A doner robot steadies the top of its spit with a horizontal arm. This part carries that arm from the chassis.

- It stands on a flat steel base plate and ends 960 mm higher, under a 50 mm square cap plate that the arm is bolted to.
- Its back lies on an upright chassis plate, 25 mm behind its centre, over the lowest 220 mm, and is welded to it.
- Free width between the cabinet and a chassis wall: 63 mm, with the post's centre in the middle.
- Load: 50 N sideways in any direction at the spit, 435 mm from the post's centre. The spit's tip may move 2 mm.
- Hot kitchen air with fat and steam; washed daily.
- 300 a year.

The side load both bends and twists the post, so I want a closed section. I take 50 mm square stainless tube with a 2 mm wall, sawn square to 960 mm and TIG welded at its ends and to the upright plate behind it. That second weld keeps the foot from rocking on the base plate, so I reckon the foot as fixed. It matches the cap plate and leaves about 6 mm on each side.

Bending gives 50 x 960 / 5,900 = 8 MPa, so strength is no issue; stiffness decides. The top bends about 0.5 mm. The twist from 50 N at 435 mm adds about 0.5 mm at the spit, so about 1 mm in all, inside the 2 mm. An open channel of the same sheet would twist far more. The tube needs no holes: the arm's threads are in the cap. 304 stands the daily wash without paint.

CAD program (FreeCAD, mm):

```python
"""Post."""

import FreeCAD as App
import Part
from FreeCAD import Vector

BASE_TOP = 13
POST = 50
POST_TOP = 973


def centred(centre, width, height, length):
    """A box standing on z = 0, centred in x and y."""
    corner = Vector(centre[0] - width / 2, centre[1] - height / 2, 0)
    return Part.makeBox(width, height, length, corner)


part = centred((0, 0), POST, POST, POST_TOP - BASE_TOP)
upright = [e for e in part.Edges if abs(e.BoundBox.ZLength - (POST_TOP - BASE_TOP)) < 0.01]
part = part.makeFillet(2, upright)
part = part.cut(centred((0, 0), POST - 4, POST - 4, POST_TOP - BASE_TOP))

result = part
Part.show(result)
```
